The link between crank and lid in a toy bin; it shows when the lid is open. Datum: the crank shaft's axis, y to the rear, z up.

- Lower pin: on a 10 mm crank that points forward, 45 degrees below level with the lid shut and 48 above with it open.
- Upper pin: on the lid, at y = -8, z = 36 when shut. The lid turns 35 degrees about y = 18, z = 31.3.
- Both pins are 1.5 mm steel.
- The link passes a slot 2.8 mm wide, from y = -12 to 8, in a top wall that lies from z = 27.9 to 29. The lid's fork is 2.8 mm wide too. A wall stands at y = -13.6.
- Load: 1.4 N push; 15 N pull when someone tugs the open lid.
- Two per toy, 200,000 a year.

With the lid shut, the pins lie at (-8, 36) and (-7.07, -7.07), so the eyes are 43.1 mm apart. The arm swings on plain steel pins without care, which suits acetal. Its eyes are bored 1.62 mm, with a lead-in on both faces.

It is 2.3 mm thick and has 0.25 mm on each side in slot and fork. Its depth is 4.6 mm, opened by a slot above and below the bend into two bars of 1.0 mm. The arm bends by 14 degrees, 21 mm from the lid's pin, which puts the bend 2.6 mm off the line of pull. At the middle of each slot the line of pull is 1.4 mm off, so under 15 N the worse bar takes 7.5 + 15 x 1.4 / 3.6 = 13 N, or 6 MPa. The pull also runs at 6.6 degrees to the lower bars, which are 17 mm long, and bends each by 15 x sin 6.6° / 2 x 17 / 2 = 7.3 N mm. On a section of 2.3 x 1.0² / 6 = 0.38 mm³ that is 19 MPa more. The upper bars fare much the same. Together it makes 25 MPa, under half of acetal's yield of some 60 MPa.

The outline is the same through the whole thickness, so it moulds from one flat side, and the same piece serves left and right. The gate is at the lower eye, which stays hidden.

The model, in build123d:

```python
"""Lift arm. Two bars with a slot between them, from the lid's pin at the origin down to a knee, then on to the crank.

The arm is drawn with x to the rear, y up and z across the toy. The places of hinge, lid pin and shaft are given in the toy's
own (y, z), where the crank shaft's axis lies at (10, 50). LID_OPEN is a lid part open, at which the upper bars lean by ARM_LEAN.
"""

import math
from build123d import *

DRAFT = 0.7  # only pad's default; the arm is drawn without draft
PIN_PLAY = 0.12
HINGE_Y = 28
HINGE_Z = 81.3
LID_OPEN = 19
PIN_D = 1.5
ARM_W = 2.3
ARM_DEPTH = 4.6
ARM_BAR = 1.0
ARM_LEAN = 13.5
ARM_KNEE = 21
ARM_PIN = (2, 86)  # under the shut lid
SHAFT_Y = 10
SHAFT_Z = 50
CRANK_R = 10
CRANK_SHUT = -45


def polar(r, angle):
    return Vector(r * math.cos(math.radians(angle)), r * math.sin(math.radians(angle)))


def lid_pin(opening):
    """Where the arms hang on the lid, as (y, z)."""
    hinge = Vector(HINGE_Y, HINGE_Z)
    return hinge + (Vector(*ARM_PIN) - hinge).rotate(Axis.Z, -opening)


def crank_pin(lift):
    """The crank points forward; lift is its angle above level."""
    return Vector(SHAFT_Y, SHAFT_Z) + polar(CRANK_R, 180 - lift)


ARM_L = (lid_pin(0) - crank_pin(CRANK_SHUT)).length


def crank_lift(opening):
    span = lid_pin(opening) - Vector(SHAFT_Y, SHAFT_Z)
    corner = math.acos((CRANK_R ** 2 + span.length ** 2 - ARM_L ** 2) / (2 * CRANK_R * span.length))
    return 180 - math.degrees(math.atan2(span.Y, span.X) + corner)


def outline(*corners):
    """A face through corners (u, v) or (u, v, radius)."""
    spots, runs = [Vector(*c[:2]) for c in corners], []
    for k, corner in enumerate(corners):
        here, r = spots[k], corner[2] if len(corner) > 2 else 0
        back, on = (spots[k - 1] - here).normalized(), (spots[(k + 1) % len(spots)] - here).normalized()
        half = math.radians(back.get_angle(on)) / 2
        leg = r / math.tan(half)
        runs.append([here + back * leg, here + (back + on).normalized() * (r / math.sin(half) - r), here + on * leg] if r else [here])
    edges = []
    for run, following in zip(runs, runs[1:] + runs[:1]):
        edges += [Edge.make_three_point_arc(*run)] if len(run) == 3 else []
        edges += [Edge.make_line(run[-1], following[0])] if (run[-1] - following[0]).length > 1e-6 else []
    face = Face(Wire(edges))
    return face if face.normal_at().Z > 0 else -face


def rect(u0, u1, v0, v1, r=0):
    return outline((u1, v0, r), (u1, v1, r), (u0, v1, r), (u0, v0, r))


def disc(u, v, d):
    return Face(Wire.make_circle(d / 2, Plane((u, v, 0))))


def pad(face, root, tip, draft=DRAFT, mode=Mode.ADD):
    """The sketch lies at height root and narrows toward tip."""
    way = math.copysign(1, tip - root)
    face = Pos(0, 0, root) * (face if way > 0 else -face)
    return extrude(face, abs(tip - root), dir=(0, 0, way), taper=draft, mode=mode)


def hole(x, y, d, z0, z1):
    pad(disc(x, y, d), z0, z1, 0, Mode.SUBTRACT)


def lead_in(x, y, d, mouth, way, size=0.3):
    add(Solid.make_cone(d / 2 + size, d / 2, size, Plane((x, y, mouth), z_dir=(0, 0, way))), mode=Mode.SUBTRACT)


down = lid_pin(LID_OPEN) - crank_pin(crank_lift(LID_OPEN))
kink = ARM_LEAN - math.degrees(math.atan2(down.X, down.Y))
knee, foot = polar(ARM_KNEE, -90 - kink), Vector(0, -ARM_L)  # the bend, and the middle of the lower eye

def strip(a, b, width):
    length = (b - a).length
    return Pos((a + b) / 2) * Rot(0, 0, math.degrees(math.atan2((b - a).Y, (b - a).X))) * rect(-(length + width) / 2, (length + width) / 2, -width / 2, width / 2, width / 2)

with BuildPart() as arm:
    for a, b in ((Vector(), knee), (knee, foot)):
        pad(strip(a, b, ARM_DEPTH), 0, ARM_W, 0)
    for a, b in ((Vector(), knee), (knee, foot)):
        way = (b - a).normalized()
        pad(strip(a + way * (3.4 if a != knee else 2), b - way * (3.4 if b != knee else 2), ARM_DEPTH - 2 * ARM_BAR), 0, ARM_W, 0, Mode.SUBTRACT)
    for eye in (Vector(), foot):
        hole(eye.X, eye.Y, PIN_D + PIN_PLAY, 0, ARM_W)
        lead_in(eye.X, eye.Y, PIN_D + PIN_PLAY, 0, 1)
        lead_in(eye.X, eye.Y, PIN_D + PIN_PLAY, ARM_W, -1)

result = arm.part
```
